Cover the motor that sticks out of a welding robot's shoulder. Spatter and splashes must stay out, and the motor's heat must get out. 800 a year.

Datum is the end face of the shoulder barrel, on its level axis. The face is 206 mm across, with a 182 mm mouth. It has four M4 threads at 98 mm radius. Seen from outside, with 0° to the front and 90° up, they lie at 0, 90, 170 and 270°. A foam gasket on the face is 2 mm thick when squeezed. The motor reaches 72 mm out of the face, and a plug on its rear side reaches 77 mm from the axis, between 45 and 67 mm out. Leave room for a 10 mm filter mat at the outer end. From 3 mm out, stay within 105 mm of the axis at the rear, where the wire spool's holder stands.

At 800 a year a simple mould pays, so the cap is ABS with a 3 mm wall. Everything is shaped to leave a two-plate mould without slides: the walls have about 1° of draft, and the mould halves shut off on each other inside the vents.

The body is an octagon, 172 mm across its flats. Inside, that passes the plug by nearly 5 mm, and outside it stays clear of the spool's holder. It is 112 mm high, so about 29 mm remains between motor and filter mat.

Three louvres in the end let heat out. Their hoods open downward, so spatter and drips run past. The thread at 170° is out of step, and the cap's holes follow it, so it can't be fitted with the louvres facing up.

A round 206 mm flange presses on the gasket. The wall bends into it with radii of 1.5 mm outside and 4.5 mm inside, which keeps the thickness even.

The model, in build123d:

```python
"""Shoulder cap. Its flange lies on z = 0, on the squeezed gasket, 2 mm out from the barrel's end face. z points outward along the axis, x to the front and y up."""

import math
from functools import cache
from types import SimpleNamespace as Sizes
from typing import NamedTuple
from build123d import *

SHOULDER_OUT, SHOULDER_UP = 170, 400  # axis 1 to axis 2
DRAFT = 1.2  # on castings and mouldings
LEAD = 0.5  # lead-in chamfer on seats and spigots
RIGHT = (1, 0, 0)
LEFT = (-1, 0, 0)
BACK = (0, 1, 0)
FRONT = (0, -1, 0)
CUT, KEEP = Mode.SUBTRACT, Mode.INTERSECT
PITCHES = {3: 0.5, 4: 0.7, 5: 0.8, 6: 1, 8: 1.25, 10: 1.5, 12: 1.75, 16: 2, 20: 1.5, 32: 1.5, 36: 1.5, 40: 1.5}
CLEAR = {3: 3.4, 4: 4.5, 5: 5.5, 6: 6.6, 8: 9, 10: 11, 12: 13.5, 16: 18}


def face(x, y, z, out, turn=0):
    """The plane through a point that looks toward out. Its x runs along the piece's x, or along y if it looks along x."""
    plane = Plane((x, y, z), x_dir=BACK if out in (RIGHT, LEFT) else RIGHT, z_dir=out)
    return Plane(plane.location * Rot(0, 0, turn))


def moved(plane, x=0, y=0, z=0, turn=0):
    return Plane(plane.location * Pos(x, y, z) * Rot(0, 0, turn))


def flipped(plane):
    return Plane(plane.location * Rot(180, 0, 0))


def polar(r, angle):
    return r * math.cos(math.radians(angle)), r * math.sin(math.radians(angle))


def both(size):
    return -size, size


def outline(*corners):
    """A sketch through corners (x, y) or (x, y, radius)."""
    if sum(a[0] * b[1] - b[0] * a[1] for a, b in zip(corners, corners[1:] + corners[:1])) < 0:
        corners = corners[::-1]
    sketch = Face(Wire.make_polygon([c[:2] for c in corners]))
    for x, y, r in (c for c in corners if len(c) > 2 and c[2]):
        sketch = sketch.fillet_2d(r, [sketch.vertices().sort_by_distance((x, y, 0))[0]])
    return sketch


def mirrored(half):
    """The corners of an outline that is the same on both sides of x = 0."""
    return [*half, *((-x, *rest) for x, *rest in reversed(half) if x)]


def octagon(flats, diagonal, r=0):
    a, b = flats / 2, diagonal / math.sqrt(2) - flats / 2
    return mirrored([(b, -a, r), (a, -b, r), (a, b, r), (b, a, r)])


def round_sketch(d):
    return Face(Wire.make_circle(d / 2))


def slot_sketch(a, b, width):
    a, b = Vector(a), Vector(b)
    along = (b - a).normalized() * width / 2
    side = Vector(-along.Y, along.X)
    return Face(Wire([Edge.make_line(a - side, b - side), Edge.make_three_point_arc(b - side, b + along, b + side), Edge.make_line(b + side, a + side), Edge.make_three_point_arc(a + side, a - along, a - side)]))


def prism(plane, sketch, start, end, mode=Mode.ADD, taper=0):
    """Extrudes a sketch, or the outline through a list of corners, from start to end along the plane's z."""
    sketch = outline(*sketch) if isinstance(sketch, list) else sketch
    if end < start:
        plane, sketch, start, end = flipped(plane), sketch.mirror(Plane.XZ), -start, -end
    sketch = sketch if sketch.normal_at().Z > 0 else -sketch
    if taper:
        add(plane.offset(start).location * Solid.extrude_taper(sketch, (0, 0, end - start), taper), mode=mode)
    else:
        extrude(plane.offset(start).location * sketch, end - start, mode=mode)


def disc(plane, d, start, end, mode=Mode.ADD):
    prism(plane, round_sketch(d), start, end, mode)


def half_section(profile):
    return Plane.XZ.location * outline(*((d / 2, *rest) for d, *rest in profile))


def spun(plane, profile, mode=Mode.ADD):
    """Revolves a closed profile of (diameter, z) or (diameter, z, radius) about the plane's z."""
    revolve(plane.location * half_section(profile), Axis(plane.origin, plane.z_dir), mode=mode)


class Holes(NamedTuple):
    """Holes under the planes at. A tapped one has d as its thread, depth deep; sink is a counterbore's diameter and depth."""

    at: list
    d: float
    depth: float
    tapped: bool = False
    through: bool = False
    sink: tuple = ()
    reamed: bool = False
    point: float = 0.18  # the height of the drill's point, in diameters

    @property
    def drill(self):
        return round(self.d - PITCHES[self.d] + 0.01, 1) if self.tapped else self.d

    @property
    def drilled(self):
        return self.depth + (0 if self.through else 3 * PITCHES[self.d] if self.tapped else 0.6 * self.reamed)


class Seat(NamedTuple):
    """A bored seat under the plane at, with its lead-in."""

    at: Plane
    d: float
    depth: float
    lead: float = LEAD


class Notch(NamedTuple):
    """A zero notch in a rim, under the plane at, whose x points out of the rim."""

    at: Plane
    depth: float


ZERO_PIN = 5


def tapped(at, d, depth, through=False):
    return Holes(at, d, depth, True, through)


def clearance(at, screw, depth, sink=()):
    return Holes(at, CLEAR[screw], depth, through=True, sink=sink)


def machine(*features):
    """Cuts seats, notches and holes into the part that is being built."""
    for f in features:
        if isinstance(f, Notch):
            prism(f.at, slot_sketch((0, 0), (ZERO_PIN, 0), ZERO_PIN), 0, -f.depth, CUT)
            continue
        if isinstance(f, Seat):
            spun(f.at, [(0, 0), *([(f.d + 2 * f.lead, 0), (f.d, -f.lead)] if f.lead else [(f.d, 0)]), (f.d, -f.depth), (0, -f.depth)], CUT)
            continue
        profile = [(0, 0), (f.sink[0], 0), (f.sink[0], -f.sink[1]), (f.d, -f.sink[1])] if f.sink else [(0, 0), (f.d, 0)]
        profile += [(f.d, -f.depth)] + ([(f.drill, -f.depth), (f.drill, -f.drilled)] if f.drilled > f.depth else [])
        tool = Solid.revolve(half_section([*profile, (0, -f.drilled - (0 if f.through else f.point * f.drill))]), 360, Axis.Z)
        with Locations(*(p.location for p in f.at)):
            add(tool, mode=CUT)


BARREL = Sizes(d=212, left=-158, right=158, inside=193, mouth=182, wall=(-30, -10), ring=84, strip=(-36, 124, 109))
PARTING = face(0, 0, 0, RIGHT)
CAP2_AT = face(BARREL.left, -SHOULDER_OUT, SHOULDER_UP, LEFT, 180)
CAP2_SCREWS = [polar(98, a) for a in (0, 90, 170, 270)]  # the rear one is out of step, so that the cap fits with its louvres down only
CAP2_TAPS = tapped([moved(CAP2_AT, *at) for at in CAP2_SCREWS], 4, 9)
CAP2 = Sizes(flats=172, flange=206, height=112, wall=3, corner=1.5, louvres=(-50, 0, 50), louvre=(56, 30, 15))
CAP2_HOLES = clearance([moved(Plane.XY, *at, CAP2.wall) for at in CAP2_SCREWS], CAP2_TAPS.d, CAP2.wall)


def louvre(y, inset):
    """A hood over a vent in the end of the shoulder cap, or with inset the room under it."""
    (long, high, out), top = CAP2.louvre, CAP2.height
    foot, base = y - high / 2, top - CAP2.wall - 1 if inset else top - 1
    slope = lambda z: foot + (z - top) * math.tan(math.radians(5))
    back, peak = foot + high - 2.1 * inset, top + out - 1.2 * inset
    section = [(slope(top), base), (slope(top), top), (slope(peak), peak), (slope(peak) + 3, peak), (back, top), (back + 0.2, base)]
    half = long / 2 - inset
    with BuildPart() as part:
        prism(PARTING, section, *both(half + 1))
        prism(face(0, 0, 0, FRONT), mirrored([(half, base), (half - 1, top + out)]), *both(CAP2.flats), KEEP)
    return part.part


@cache
def shoulder_cap_form(inside):
    c = CAP2
    inset = c.wall * inside
    with BuildPart() as part:
        prism(Plane.XY, octagon(c.flats - 2 * inset, c.flats + 6 - 2 * inset, 6 - inset), 0, c.height - inset, taper=1.05)
        fillet(part.edges().group_by(Axis.Z)[-1], c.corner if inside else 2.5)
        if inside:
            disc(Plane.XY, c.flange, -c.wall, 0)
        else:
            prism(Plane.XY, round_sketch(c.flange), 0, c.wall, taper=DRAFT)
        brim = part.faces().filter_by(Plane.XY).sort_by(Axis.Z)[1]
        fillet(brim.inner_wires()[0].edges(), c.corner + inset)  # the wall bends into the flange at an even thickness
        add([louvre(y, 2.5 * inside) for y in c.louvres])
    return part.part


with BuildPart() as part:
    add(shoulder_cap_form(False))
    add(shoulder_cap_form(True), mode=CUT)
    machine(CAP2_HOLES)

result = part.part
```
